In a wooden hydraulic arm, a syringe has to swing as it pushes. Two cheeks hold it by its finger flange; this cross piece at its nozzle end joins the cheeks and hangs them in the turret.

- Datum: the syringe's axis, which passes square through the piece.
- Cheeks: inner faces at ±9.5 mm, 3 mm thick, with seats 11 mm long.
- Turret sides: inner faces at ±19 mm, 3 mm thick, with round pivot holes of 5.4 mm.
- The nozzle goes through with its tube already on, swollen to about 6 mm.
- Load: 40 N along the syringe's axis, arriving through the cheeks.
- 2,000 a year, for a low-cost kit glued together by pupils.

The load acts square to the board here, so its 3 mm thickness does the bending work and the width has to make up for it. The piece is laser-cut from 3 mm MDF.

Each peg takes 20 N. From the middle of a cheek to the middle of a turret side is 9.5 mm, so the arm sees 190 N mm. At the full 11 mm width that is 11.5 MPa. Narrowed to the peg's 4 mm right at the cheek's outer face, 8 mm from the load, it would be 27 MPa, above the board's 25 or so. The arms therefore keep their 11 mm up to 0.25 mm from the turret sides, where they also centre the cradle. Only then do they step down to pegs of 4 x 3 mm, which turn in the round holes.

Between the cheeks the body is 21 mm wide, which leaves 14.7 mm of wood beside a 6.3 mm hole. That hole lets the swollen tube through.

CAD program (CadQuery, mm):

```python
"""Shoulder trunnion."""

import cadquery as cq

T = 3
PLAY = 0.25  # between plates that move past each other
PEG_W = 4  # a peg 4 x 3 sits in a round pivot hole
HUB_HOLE = 6.3  # passes the tube where it is stretched over the nozzle, so that a syringe goes in filled and bled
CHEEK_IN = 9.5
FORE_IN = 12.5
BOOM_IN = FORE_IN + T + PLAY
TURRET_IN = BOOM_IN + T + PLAY
TRUNNION_W = 21
TRUNNION_TAB = 11
wall = TURRET_IN

tab = cq.Workplane("XY").box(TRUNNION_TAB, 2 * (wall - PLAY), T).edges("|Z").fillet(0.5)

collar = (
    cq.Workplane("XY")
    .box(TRUNNION_W, 2 * CHEEK_IN, T)
    .union(tab)
    .union(cq.Workplane("XY").box(PEG_W, 2 * (wall + T), T))
    .faces(">Z")
    .workplane(origin=(0, 0, 0))
    .hole(HUB_HOLE)
)

result = collar
```
